This part joins a stock table to the two height-adjustable legs of one frame. Measure y from the table's front face, z from its top and x from the frame's middle. The table is 406 mm wide; its flanges end at z −125 in 25 mm inward lips, and have M10 holes at x ±80, z −100. The middle frame stands under a joint of the table, where M8 screw heads on 15 mm washers stand out 5.2 mm from both faces at x ±12.5, z −100; all frames use the same part, which must slide up past them. Shims may fill up to 1.5 mm at the rear. The legs are channels 142 mm wide, with outer faces at y 0 and 407.5, each clamped by M12 bolts at z −422 and −487. A brace's M10 bolt, beside the legs at y 46, must pass from z −392 to −172 as the height is set. At the lowest setting the floor is at z −800. One leg may carry 2,500 N, and the frame 700 N along the table. Yearly need: 450.

Two upper legs and the panel between them could be three welded pieces, but then a jig would have to hold their spacing. One 3 mm S235 blank with four folds gives all of it, laser-cut and powder coated.

Each leg is a channel 144 mm wide inside, so the 142 mm lower leg slides with 1 mm at each side. The table's lips stand on the top edges of panel and returns: 2,500 N on about 114 mm² is 22 MPa. The ears only locate the table and take the M10 screws. They are 407.5 mm apart, so the table drops in before the rear is shimmed. A notch, open at the top, lets them pass the M8 heads and clears the washers by 2.2 mm.

A slot with 220 mm between its end centres lets the brace bolt pass through the whole height range. The foot of each leg has a 50 mm wide arch.

CAD program (CadQuery, mm):

```python
"""Leg head. Both upper legs and the cross panel, folded from one sheet; z = 0 is the table's top."""

import cadquery as cq

CLEAR = {3: 3.4, 4: 4.5, 5: 5.5, 6: 6.6, 8: 9, 10: 11, 12: 13.5}
HEIGHT, LOWEST = 1020, 800
SHEET, BEND, RELIEF = 3, 3, 1.5
SETBACK = SHEET + BEND + RELIEF  # where a flange ends beside a bend
TABLE_W = 406
TABLE_D = 125
ROW_LOW = -100
LEG_PITCH = 160
LEG_STROKE = HEIGHT - LOWEST
HEAD_W, HEAD_DROP, HEAD_RETURN = 150, 575, 30
HEAD_PLAY = 1.5
HEAD_D = TABLE_W + HEAD_PLAY
EAR_W, EAR_TOP, NOTCH_TOP, NOTCH_FOOT, NOTCH_Z = 192, -83, 60, 36, -112
ARCH_W, ARCH_H, CLAMP_Z = 50, 54, (-422, -487)
BRACE_TOP = (46, 628)


def upright(width, depth, x, y):
    """A block as tall as the folded legs, centred on x and starting at y."""
    block = cq.Workplane("XY").box(width, depth, HEAD_DROP - TABLE_D, centered=(True, False, False))
    return block.translate((x, y, -HEAD_DROP))


half, front, rear = HEAD_W / 2, -SHEET, HEAD_D + SHEET

section = (
    upright(HEAD_W, rear - front, 0, front).edges("|Z").fillet(BEND + SHEET)
    .cut(upright(HEAD_W - 2 * SHEET, HEAD_D, 0, 0).edges("|Z").fillet(BEND))
    .cut(upright(half, rear - front - 2 * HEAD_RETURN, half / 2, front + HEAD_RETURN))
)

neck, under = half - SETBACK, SHEET - TABLE_D
ear = [
    (neck, -TABLE_D),
    (neck, under),
    (EAR_W / 2, under),
    (EAR_W / 2, EAR_TOP),
    (NOTCH_TOP / 2, EAR_TOP),
    (NOTCH_FOOT / 2, NOTCH_Z),
]
ears = (
    cq.Workplane("XZ")
    .polyline(ear + [(-x, z) for x, z in ear[::-1]])
    .close()
    .extrude(SHEET)
    .edges("|Y")
    .filter(lambda e: e.Center().z > under + 1 or abs(e.Center().x) > neck + 1)
    .fillet(3)
    .edges("|Y")
    .filter(lambda e: abs(e.Center().z - under) < 0.1 and abs(e.Center().x) < neck + 0.1)
    .fillet(1)
)

# Laser-cut holes and slots
holes = (
    cq.Workplane("XZ", origin=(0, rear, 0))
    .pushPoints([(-LEG_PITCH / 2, ROW_LOW), (LEG_PITCH / 2, ROW_LOW)])
    .circle(CLEAR[10] / 2)
    .extrude(rear - front)
)
clamp = (
    cq.Workplane("XZ", origin=(0, rear, 0))
    .pushPoints([(0, z) for z in CLAMP_Z])
    .circle(CLEAR[12] / 2)
    .extrude(rear - front)
)
arch = (
    cq.Workplane("XZ", origin=(0, rear, -HEAD_DROP))
    .slot2D(2 * ARCH_H, ARCH_W, 90)
    .extrude(rear - front)
)
brace = (
    cq.Workplane("YZ", origin=(-half, BRACE_TOP[0], BRACE_TOP[1] - HEIGHT + LEG_STROKE / 2))
    .slot2D(LEG_STROKE + CLEAR[10], CLEAR[10], 90)
    .extrude(SHEET)
)

result = (
    section
    .union(ears)
    .union(ears.translate((0, HEAD_D - front, 0)))
    .cut(holes)
    .cut(clamp)
    .cut(arch)
    .cut(brace)
)
```
